Design the panel that closes one half of a welding machine's electrical bay at the back and carries its fan. The same part must serve left and right, 200 a year. x is from the machine's middle, z from the floor.

- **Neighbours:** a service plate ends at x = 101 and a corner cover at x = 644. The table's underside is at z = 888, and the skirt ends at z = 80.
- **Frame:** flat, with M5 threads at x = 147 and 497, z = 130 and 848.
- **Fan:** 120 mm square, 38 mm deep, 250 g, centred on x = 322, z = 600, inside the panel. It has M4 threads on a 105 mm square and a 115 mm throat. Its blades start 19 mm inside the face that meets the panel.
- **Safety:** fingers must not reach the blades. The bay holds 230 V, so the painted panel must be earthed.

The panel comes off for service, and people pass behind it.

A flat sheet without bends has no hand: turned about its upright axis, the same part fits the other side. It is laser-cut from 1.5 mm DC01 and weighs 0.538 x 0.807 m x 11.8 kg/m² = 5.1 kg, which one person can hold while fitting the screws.

The fan needs no separate guard, because its grille is cut into the sheet. Eleven slots, 5.5 mm high and 85.5 mm long, stand 10 mm apart. They let in no more than a fingertip, for which ISO 13857 asks 10 mm to the hazard; the blades are 20.5 mm behind the panel's outer face. The 4.5 mm bars between the slots tie the sheet together. The slots' open area is about 5,100 mm², well below the fan's throat, so the airflow has to be measured.

Four 4.5 mm holes take the fan's screws. The frame's holes are 6.6 mm for M5, to allow for a welded frame. A toothed washer under each of the frame's four screws earths the panel. It needs bare steel, so a 12 mm spot round each of these holes is kept free of paint on both faces, as either can be the outer one.

The panel runs from x = 103 to 641, with gaps of 2 and 3 mm, and stops 1 mm under the table.

The part in CadQuery (millimetres):

```python
"""Rear panel."""

import cadquery as cq

CLEAR = {4: 4.5, 6: 6.6}  # ISO 273 medium
SKIRT_Z = 80
TABLE_Z = 900
TABLE_T = 12
UNDER_TABLE = TABLE_Z - TABLE_T
SKIN_TOP = UNDER_TABLE - 1
SKIN = 1.5
OPENING_X = 644
TUBE = 60
PAD = (40, 60, 10)
BASE_Z, TOP_Z = 130, UNDER_TABLE - PAD[2] - TUBE / 2
BAY_X, BAY_HALF = 322, 175  # each cross rail has a pair of threads in either bay
SPLIT = 102
FAN = (BAY_X, 600)
FAN_HALF = 52.5

x, z = FAN
left, right = SPLIT + 1, OPENING_X - 3

panel = (
    cq.Workplane("XZ")
    .center((left + right) / 2, (SKIRT_Z + SKIN_TOP) / 2)
    .rect(right - left, SKIN_TOP - SKIRT_Z)
    .extrude(SKIN / 2, both=True)
    .edges("|Y")
    .fillet(2)
)

rail_holes = (
    cq.Workplane("XZ")
    .center(BAY_X, (BASE_Z + TOP_Z) / 2)
    .rarray(2 * BAY_HALF, TOP_Z - BASE_Z, 2, 2)
    .circle(CLEAR[6] / 2)
    .extrude(SKIN, both=True)
)

fan_holes = (
    cq.Workplane("XZ")
    .center(x, z)
    .rarray(2 * FAN_HALF, 2 * FAN_HALF, 2, 2)
    .circle(CLEAR[4] / 2)
    .extrude(SKIN, both=True)
)

fan_slots = (
    cq.Workplane("XZ")
    .center(x, z)
    .rarray(1, 10, 1, 11)
    .slot2D(80 + 5.5, 5.5)
    .extrude(SKIN, both=True)
)

result = panel.cut(rail_holes).cut(fan_holes).cut(fan_slots)
```
